The right drive wheel of a robot vacuum cleaner swings down up to 22 degrees to follow the floor. This part carries the wheel, its motor and its gears. Datum: pivot line at the motor's front face; x rearward, y down, z outboard, in mm.
- Motor on the pivot line: 24.4 across, reaching inboard; boss 6.5, M3 screws at y ±8.5.
- Gear pins, 2 x 16, at x 10.5, 24.3 and 41.1, from z 1; thrust faces at z 3.
- Wheel axle at x 59.5, in a 5 x 9 x 5 bush from z −2 to 3. Its gear is 28.3 across. The wheel puts 10 N on it at z 28.
- Pivot bearing: a 28.85 bore from z −0.2 to −7.5.
- A cover joins at z 15, with 2.2 screws at x 14 and 49.3, y ±13.9. It holds the gear pins' outer ends and the axle's second bush, from z 14 to 19, and has the pivot's outer trunnion, 7.8 across.
- A spring pulls rearward with 12 N on a 3 mm pin at y −24.5.
- Upper stop: a 6 mm post at x 52, y −19.5.
- Drop switch: the lug round the spring's pin, 4.5 in radius, presses its lever at z 0.3 to 3.5, over the last 4 mm of the wheel's drop.
- 30,000 a year.

Motor and pivot share one line, so a gear case can serve as the arm, and a ring round the motor as its bearing. That saves a separate bracket. The ring is 28.6 mm across in the 28.85 bore, and leaves about 0.3 round the motor.

I mould it in acetal, which runs dry in the bearing and holds pressed pins well. The case is a tub with a 2 mm floor and walls of about 1.6. Its outside radius of 16.5 clears the 28.3 mm gear by about 0.7 inside, and it is also the face that rests on the stop post.

The gear pins press into 1.97 mm holes in pads that double as thrust faces. The bush presses into a boss 12.6 across, which goes 3.2 below the floor to carry its full length. A lug, thickened to 5.5, holds the spring's pin over 4.5 mm. The screw bosses are cored from the back, which keeps the mould's pins short.

The part in FreeCAD (millimetres):

```python
"""Right arm."""

import math

import FreeCAD as App
import Part
from FreeCAD import Vector

WALL = 2
DRAFT = 0.6  # degrees
INSIDE_R, ROOT_R = WALL / 2, WALL / 4  # inside corners between walls, and roots of ribs
CLEAR = 3.2
SMALL_PILOT = 1.7
SMALL_BOSS = 4.8
SIDES = (-1, 1)  # either side of the line from pivot to axle
MODULES, PINION_TEETH, WHEEL_TEETH = (0.5, 0.6, 0.7, 0.8), 12, (30, 34, 36, 34)
GEAR_X = [sum(m * (PINION_TEETH + n) / 2 for m, n in zip(MODULES[:k], WHEEL_TEETH)) for k in range(5)]
CASE_H = 15
PIN_D = 2
PIN_Z = 1
MOTOR_SCREW_Y, MOTOR_BOSS = 8.5, 6.5
ARM = GEAR_X[4]
ARM_R = 16.5
ARM_SCREWS = [(x, s * 13.9) for x in (14, 49.3) for s in SIDES]
LUG_Y = 24.5
LUG_R = 4.5
RING_D = 28.6
ANCHOR_D = 3
WHEEL_MOTOR = (24.4, 30.8)  # 370 can: diameter, length


def polar(r, degrees, centre, z):
    angle = math.radians(degrees)
    return Vector(centre[0] + r * math.cos(angle), centre[1] + r * math.sin(angle), z)


def discs(d, centres, z0, z1, draft=0):
    """Round solids from z0 to z1, narrowing by the draft on the way."""
    height = abs(z1 - z0)
    way = Vector(0, 0, math.copysign(1, z1 - z0))
    if not draft:
        return [Part.makeCylinder(d / 2, height, Vector(x, y, z0), way) for x, y in centres]
    end_r = d / 2 - height * math.tan(math.radians(draft))
    return [Part.makeCone(d / 2, end_r, height, Vector(x, y, z0), way) for x, y in centres]


def link_outline(a, ra, b, rb, z):
    """Two circles and the tangents between them."""
    way = math.degrees(math.atan2(b[1] - a[1], b[0] - a[0]))
    turn = math.degrees(math.acos((ra - rb) / math.dist(a, b)))
    a0, a1, a2 = polar(ra, way + turn, a, z), polar(-ra, way, a, z), polar(ra, way - turn, a, z)
    b0, b1, b2 = polar(rb, way - turn, b, z), polar(rb, way, b, z), polar(rb, way + turn, b, z)
    return Part.Wire([
        Part.Arc(a0, a1, a2).toShape(),
        Part.LineSegment(a2, b0).toShape(),
        Part.Arc(b0, b1, b2).toShape(),
        Part.LineSegment(b2, a0).toShape(),
    ])


def link(a, ra, b, z0, z1, rb=None, draft=0):
    """A link from z0 to z1, narrowing by the draft on the way."""
    rb = rb or ra
    outline = link_outline(a, ra, b, rb, z0)
    if not draft:
        return Part.Face(outline).extrude(Vector(0, 0, z1 - z0))
    inset = abs(z1 - z0) * math.tan(math.radians(draft))
    return Part.makeLoft([outline, link_outline(a, ra - inset, b, rb - inset, z1)], True, True)


def level(edges, z):
    """Those of the edges that lie flat at the height z."""
    return [e for e in edges if all(abs(p.z - z) < 0.01 for p in e.discretize(3))]


def lead_in(d, centres, z, into, size=0.3):
    """Chamfers the mouths of holes that run from z in the direction into (1 or -1)."""
    return discs(d + 2 * size + 0.2, centres, z - 0.1 * into, z + into * (size + 0.05), 45)


def pilots(centres, mouth, end, d):
    """Tapered holes for thread-forming screws."""
    return discs(d + 0.06, centres, mouth, end, DRAFT)


def seat(part, d, centres, mouth, floor):
    """Bore for a pressed bush: straight over its last 2.8 mm, behind a drafted lead."""
    into = math.copysign(1, floor - mouth)
    part = part.cut(discs(d - 0.05, centres, mouth, floor))
    part = part.cut(discs(d + 0.03, centres, mouth, floor - 2.8 * into, DRAFT))
    return part.cut(lead_in(d + 0.03, centres, mouth, into))


def screw_bosses(part, centres, z0, z1, d, pilot, back):
    """Bosses that stand on z0 and take screws from z1. They are cored from the back of their wall, which keeps the mould's pins short."""
    root_d = d + 2 * abs(z1 - z0) * math.tan(math.radians(DRAFT))
    part = part.fuse(discs(root_d, centres, z0, z1, DRAFT)).removeSplitter()
    into = math.copysign(1, z0 - z1)
    part = part.cut(pilots(centres, z1, z1 + into * 3.7 * pilot, pilot))
    return part.cut(discs(1.4 * pilot, centres, back, z1 + into * (3.7 * pilot + 1.4), DRAFT))


def gear_tub(length, r, pins, screws):
    """Floor, wall, pin seats and screw bosses of a gear case, with the motor's holes."""
    tub = link((0, 0), r, (length, 0), 0, WALL)
    tub = tub.fuse(link((0, 0), r, (length, 0), WALL, CASE_H, draft=DRAFT)).removeSplitter()
    cavity = link((0, 0), r - 1.6, (length, 0), CASE_H, WALL, draft=DRAFT)
    tub = tub.cut(cavity.makeFillet(INSIDE_R, level(cavity.Edges, WALL)))
    tub = screw_bosses(tub, screws, WALL, CASE_H, SMALL_BOSS - 0.2, SMALL_PILOT, back=0)
    tub = tub.fuse(discs(5, pins, WALL, 3)).removeSplitter()
    tub = tub.cut(discs(PIN_D - 0.03, pins, PIN_Z - 0.1, 3))
    tub = tub.cut(discs(MOTOR_BOSS + 0.1, [(0, 0)], 0, WALL))
    return tub.cut(discs(CLEAR, [(0, s * MOTOR_SCREW_Y) for s in SIDES], 0, WALL))


def make_left_arm():
    """The gear case is the swing arm; the ring round the motor is its inner trunnion."""
    axle = [(ARM, 0)]
    arm = gear_tub(ARM, ARM_R, [(x, 0) for x in GEAR_X[1:4]], ARM_SCREWS)

    lug = link((0, ARM_R + 3.5), LUG_R, (0, LUG_Y), 0, 3)
    lug = lug.fuse(Part.makeBox(2 * LUG_R, 4.7, 3, Vector(-LUG_R, ARM_R - 1.2, 0))).removeSplitter()
    arm = arm.fuse(lug).removeSplitter()
    arm = arm.fuse(link((0, ARM_R - 0.4), 1, (0, LUG_Y), 3, 5.5, rb=3.4, draft=DRAFT)).removeSplitter()
    arm = arm.cut(discs(ANCHOR_D - 0.04, [(0, LUG_Y)], PIN_Z - 0.1, 5.5))

    ring = discs(RING_D, [(0, 0)], 0, -7, DRAFT)[0]
    ring = ring.cut(discs(WHEEL_MOTOR[0] + 0.7, [(0, 0)], -7, 0, DRAFT))
    arm = arm.fuse(ring).removeSplitter()
    root = [
        e for e in level(arm.Edges, 0)
        if isinstance(e.Curve, Part.Circle) and abs(e.Curve.Radius - RING_D / 2) < 0.01
    ]
    arm = arm.makeFillet(ROOT_R, root)

    arm = arm.fuse(discs(12.6, axle, 0, -3.2, DRAFT)).removeSplitter()
    arm = arm.fuse(discs(12.6, axle, WALL, 3)).removeSplitter()
    arm = seat(arm, 9, axle, 3, -2)  # for a 5 x 9 x 5 bush
    return arm.removeSplitter()


piece = make_left_arm()

result = piece.mirror(Vector(0, 0, 0), Vector(0, 1, 0))
Part.show(result)
```
